- Outer tube of a single-use centrifugal filter. It collects filtrate, and its level must be readable from 2 to 5 mL.
- Heights are from the tip. Rotor hole: 17.2 mm bore; seat widening from 6.2 mm at the tip to 15.3 mm at 20.
- A filter insert hangs on the rim at 117. Its flange is 16.9 mm across, with a 0.3 mm root fillet on a 14.5 mm barrel. The barrel narrows to 13.5 mm at 81; below that the insert is up to 13.3 mm across and ends at 51. Air must pass up beside it to a 0.7 mm hole through the flange, 7.2 mm from the axis.
- Cap thread: 18.6 mm, two starts, 2 mm pitch, 0.68 mm deep, right hand. The cap's mouth is at 110, or 2.7 lower without the insert; nothing of thread size may then stand above 116.
- At 5,000 × g the insert presses with 455 N, and the whole filled unit weighs 834 N.
- 0 to 40 °C, buffers, brief 70% ethanol.
- 500,000 a year.

Clear medical polypropylene lets the level show, stands the liquids and is cheap to mould in this number. The outside tapers from 17 mm under the neck to 16 mm at mid height, about 0.5° of draft, and leaves 0.1 mm a side in the tightest hole. The cone follows the seat.

The bore is 14.9 mm near the rim, 0.2 mm a side round the insert, which guides it and passes air. At the rim it opens by 0.1 mm a side, to where a centred flange's fillet ends. The remaining ring has 45 mm², so 455 N gives 10 MPa. Just below the top of the cone the section falls to about 42 mm², and 834 N gives 20 MPa against a yield near 30; I would prove that at 40 °C.

Thread runs from 110.5 to 115.5, below the 116 limit. Splits form it, and a slide forms the scale: ticks 0.15 mm deep, from 25.3 mm up for 2 mL and 3.6 mm apart for each half millilitre. These heights follow the bore's true volume, all within 0.03 mL. Ticks from 24.7 mm up and 3.8 mm apart would miss it by up to 0.08 mL: the bore holds 1.92 mL at the lowest of those and 5.08 mL at the highest. The gate is at the tip, which keeps the rim unbroken.

CAD program (CadQuery, mm):

```python
"""Tube."""

import math

import cadquery as cq

LENGTH = 122
LEAD_IN = 0.5
CORNER_R = 0.5
CAP_H = 12
CAP_TOP = 1.2
MOUTH_H = 0.5
THREAD_D = 18.6
LINER_T = 1.5
SQUEEZE = 0.4
BEAD_H = 0.6
CAP_Z = LENGTH - CAP_H
LINER_Z = LENGTH - CAP_TOP - LINER_T
FOOT_Z = 51
INSERT_L = LINER_Z + SQUEEZE - FOOT_Z
FLANGE_T = 2.7
TUBE_D, NECK_Z = 17, 109
RING_D, RING_Z, RING_STEP = 16, 51.5, 0.1
CONE_D, CONE_H, TIP_D, TIP_R = 15.3, 20, 6.2, 1.3
TUBE_WALL, KNEE_Z, FLOOR_D = 1.2, 19, 4.8
GATE_D, DIMPLE_D, DIMPLE_H = 0.9, 2, 0.25
RIM_D, BORE_D, RIM_BREAK = 16.9, 14.9, 0.1
THREAD_SPARE = 0.5  # thread that is left in the cap when it has sealed on the rim, with the insert out
RIM_Z = FOOT_Z + INSERT_L - FLANGE_T
THREAD_LOW = CAP_Z + MOUTH_H
THREAD_TOP = LINER_Z - BEAD_H - FLANGE_T - THREAD_SPARE
TICK_W, TICK_DEPTH = 0.3, 0.15
WHOLE = (1.3, 3.9)
HALF = (0, 2.3)
TUBE_2_ML, HALF_ML = 25.3, 3.6  # follow the bore's volume within 0.03 mL
TUBE_TICKS = [(TUBE_2_ML + k * HALF_ML, *(HALF if k % 2 else WHOLE)) for k in range(7)]  # 2 to 5 mL


def ticks(blank, marks):
    """What is engraved from the front of a solid blank. A tick runs out at its outer end, so that it also draws sideways."""
    slope = (RING_D / 2 - RING_STEP - CONE_D / 2) / (RING_Z - CONE_H)
    skin = cq.Workplane("XY")
    for height, inner, outer in marks:
        radius = CONE_D / 2 + slope * (height - CONE_H)
        front = math.sqrt(radius**2 - outer**2)
        for side in (-1, 1):
            bar = (
                cq.Workplane("XZ", origin=(0, -front, 0))
                .center(side * (inner + TUBE_D / 2), height)
                .rect(TUBE_D, TICK_W)
                .extrude(TUBE_D)
            )
            skin = skin.union(bar)
    return skin.cut(blank.translate((0, TICK_DEPTH, 0)))


def tube_blank():
    tip, neck = (TIP_D / 2, 0), TUBE_D / 2 - RING_STEP
    return (
        cq.Workplane("XZ")
        .polyline([
            (0, 0), (GATE_D / 2, 0), (GATE_D / 2 + DIMPLE_H, DIMPLE_H), (DIMPLE_D / 2, 0),  # gate mark
            tip, (CONE_D / 2, CONE_H), (RING_D / 2 - RING_STEP, RING_Z), (RING_D / 2, RING_Z), (TUBE_D / 2, NECK_Z),
            (neck, NECK_Z), (neck, THREAD_LOW - LEAD_IN), (THREAD_D / 2, THREAD_LOW), (THREAD_D / 2, THREAD_TOP),
            (RIM_D / 2, THREAD_TOP + LEAD_IN), (RIM_D / 2, RIM_Z), (0, RIM_Z),
        ])
        .close()
        .revolve(360, (0, 0, 0), (0, 1, 0))
        .faces("<Z")
        .edges(cq.selectors.RadiusNthSelector(-1))
        .fillet(TIP_R)
    )


def tube_room():
    floor = (FLOOR_D / 2, TUBE_WALL)
    return (
        cq.Workplane("XZ")
        .polyline([
            (0, TUBE_WALL), floor, (CONE_D / 2 - TUBE_WALL, KNEE_Z), (RING_D / 2 - TUBE_WALL, RING_Z),
            (BORE_D / 2, RIM_Z - LEAD_IN), (BORE_D / 2 + RIM_BREAK, RIM_Z), (0, RIM_Z),
        ])
        .close()
        .revolve(360, (0, 0, 0), (0, 1, 0))
        .faces("<Z")
        .edges()
        .fillet(CORNER_R)
    )


blank, room = tube_blank(), tube_room()
result = blank.cut(ticks(blank, TUBE_TICKS)).cut(room)
```
